- Propeller for a racing quadcopter, turning clockwise seen from above: 9.1 N of thrust at 22,000 rpm with 0.105 N m, and up to 26,000 rpm in fast flight.
- Sits on a serrated seat of 11 mm diameter with an M5 stud, 15 mm long, whose thread starts 5 mm above the seat.
- A flanged lock nut, 6.5 mm high and 11.8 mm across, clamps it. The stud must show at least one thread above the nut.
- The next propeller's axis is 140.5 mm away.
- Pilots break them often, so spares must be cheap and alike in balance.
- 1,000 a year, plus spares.

Thin blades that must balance alike at 26,000 rpm call for a mould, and polycarbonate is tough enough to bend before it breaks. The bore leaves the axis open, so a disc gate across its upper end feeds all three blades evenly; it is punched out after moulding, flush with the bore's wall, since the stud has only 0.05 mm of play there.

At 130 mm across, two neighbours pass 10.5 mm apart. The blades are widest, about 14 mm in plan, at 22 mm radius, and thin towards the tip, with 0.6 mm blunt edges that the melt can fill. A blade of about 0.8 g with its centre near 30 mm pulls 180 N at top speed, or some 15 MPa at its root.

The hub is 7 mm high: past the stud's plain 5 mm, so that the nut can clamp, and low enough to leave 1.5 mm of stud above it. Its 13.4 mm width covers the seat and the nut's flange. Six pockets from below core out the thick hub against sink marks and leave about 1 mm of wall towards the bore and the outside. The sides draft 1.1° from a parting line at mid-height.

CAD program (CadQuery, mm):

```python
"""Propeller CW."""

import math
import cadquery as cq

BLADES, HUB_D, HUB_H, HUB_BORE, HUB_DRAFT = 3, 13.4, 7, 5.05, 1.1
POCKETS, POCKET_D, POCKET_DEPTH = 6, 2.2, 5  # cored out from below
BLADE = [(5, 3.4, -3.1, 6.0, 2.2, 2.2), (10, 5.2, -4.6, 6.5, 1.1, 1.9), (16, 6.5, -6.5, 6.8, 0.5, 1.6), (22, 7.1, -7.2, 6.9, 0.4, 1.5), (30, 7.3, -5.8, 6.8, 1.0, 1.4),
         (40, 6.8, -3.8, 6.5, 2.2, 1.3), (50, 5.6, -2.5, 6.1, 3.2, 1.2), (57, 4.4, -1.9, 5.7, 3.7, 1.1), (62, 3.0, -1.7, 5.4, 4.0, 1.1), (65, 0.8, -1.6, 5.0, 4.3, 1.0)]  # radius, leading and trailing y, their heights, thickness
BLADE_LAND, CAMBER = 0.6, 0.04  # blunt edges


def revolved(profile):
    """A solid of revolution about z from points (radius, z)."""
    return cq.Workplane("XZ").polyline(profile).close().revolve(360, (0, 0, 0), (0, 1, 0))


def camber_line(row, lift=0.0, swell=0.0):
    """Three points across a blade, from trailing to leading edge; swell raises the middle one."""
    _, lead, trail, lead_z, trail_z, _ = row
    return [(trail, trail_z + lift), ((lead + trail) / 2, (lead_z + trail_z) / 2 + CAMBER * (lead - trail) + lift + swell), (lead, lead_z + lift)]


def blade_section(row):
    swell = (row[5] - BLADE_LAND) / 2
    upper, lower = camber_line(row, BLADE_LAND / 2, swell), camber_line(row, -BLADE_LAND / 2, -swell)
    return (
        cq.Workplane("YZ", origin=(row[0], 0, 0))
        .spline(upper)
        .lineTo(*lower[-1])
        .spline([lower[1], lower[0]], includeCurrent=True)
        .close()
        .val()
    )


def make_propeller_ccw():
    lean = HUB_H / 2 * math.tan(math.radians(HUB_DRAFT))
    blade = cq.Workplane(obj=cq.Solid.makeLoft([blade_section(row) for row in BLADE]))
    propeller = revolved([(0, 0), (HUB_D / 2 - lean, 0), (HUB_D / 2, HUB_H / 2), (HUB_D / 2 - lean, HUB_H), (0, HUB_H)])
    for i in range(BLADES):
        propeller = propeller.union(blade.rotate((0, 0, 0), (0, 0, 1), i * 360 / BLADES))
    bore = revolved([(0, 0), (HUB_BORE / 2 + 0.4, 0), (HUB_BORE / 2 + lean, 0.3), (HUB_BORE / 2, HUB_H), (0, HUB_H)])
    pocket = cq.Solid.makeCone(POCKET_D / 2, POCKET_D / 2 - 2 * lean, POCKET_DEPTH)
    pockets = cq.Workplane("XY").polarArray((HUB_D + HUB_BORE) / 4, 180 / POCKETS, 360, POCKETS).eachpoint(lambda loc: pocket.moved(loc))
    return propeller.cut(bore).cut(pockets)


result = make_propeller_ccw().mirror("XZ")
```
